A slipping clutch softens the stop of a robot joint's motor. Your part turns with the motor shaft and backs a friction lining; two of them squeeze a steel star between their linings.

- Shaft: 15.94 mm in diameter with two flats, 14.54 mm across. A 17 mm shoulder supports the lower of the two.
- Lining: 17 mm inside, 25 mm outside, 0.5 mm thick, to be glued to one face.
- Disc springs: press the upper one with 55 N, near a 16.4 mm circle.
- Torque: the clutch slips at 0.4 Nm, half through each.
- Axial room for each, without lining and glue: 0.8 mm.
- Nothing else comes within 23 mm of the axis at this height.

It must slide along the shaft as the linings wear. The space is dry and closed. Each arm has six, so 24,000 a year.

With 0.2 Nm to carry, the plate needs no hard steel. DC01 strip, 0.8 mm thick, is flat, takes adhesive and stamps cleanly; at 24,000 a year the tool is soon paid for.

The outside is 26 mm, so the lining is backed over its whole width with 0.5 mm to spare.

The eye copies the shaft: 16.1 mm round and 14.7 mm across two flats. That leaves 0.08 mm a side, enough to slide as the linings wear. The flats take the torque at their ends, about 3 mm from the middle: 200 Nmm/(2 × 3) = 33 N each. A separate key or spline would add work for no need. The eye's corners have 1 mm radii, which spares the punch. Both faces are plain, so one part serves above and below the star.

The model, in OpenSCAD:

```openscad
// Small clutch plate.

$fn = 96;

CLUTCH_PLATE = 0.8;
SHAFT_FLAT = 0.7;

// brake and springs
clutch_seat = 8;
clutch_r = 12.5;

eps = 0.01;

module eye() {
    offset(r = 1) offset(delta = -1)
        intersection() {
            circle(clutch_seat + 0.05);
            square([2 * (clutch_seat + 0.05 - SHAFT_FLAT), 3 * clutch_seat], center = true);
        }
}

difference() {
    cylinder(r = clutch_r + 0.5, h = CLUTCH_PLATE);
    translate([0, 0, -eps])
        linear_extrude(CLUTCH_PLATE + 2 * eps)
            eye();
}
```
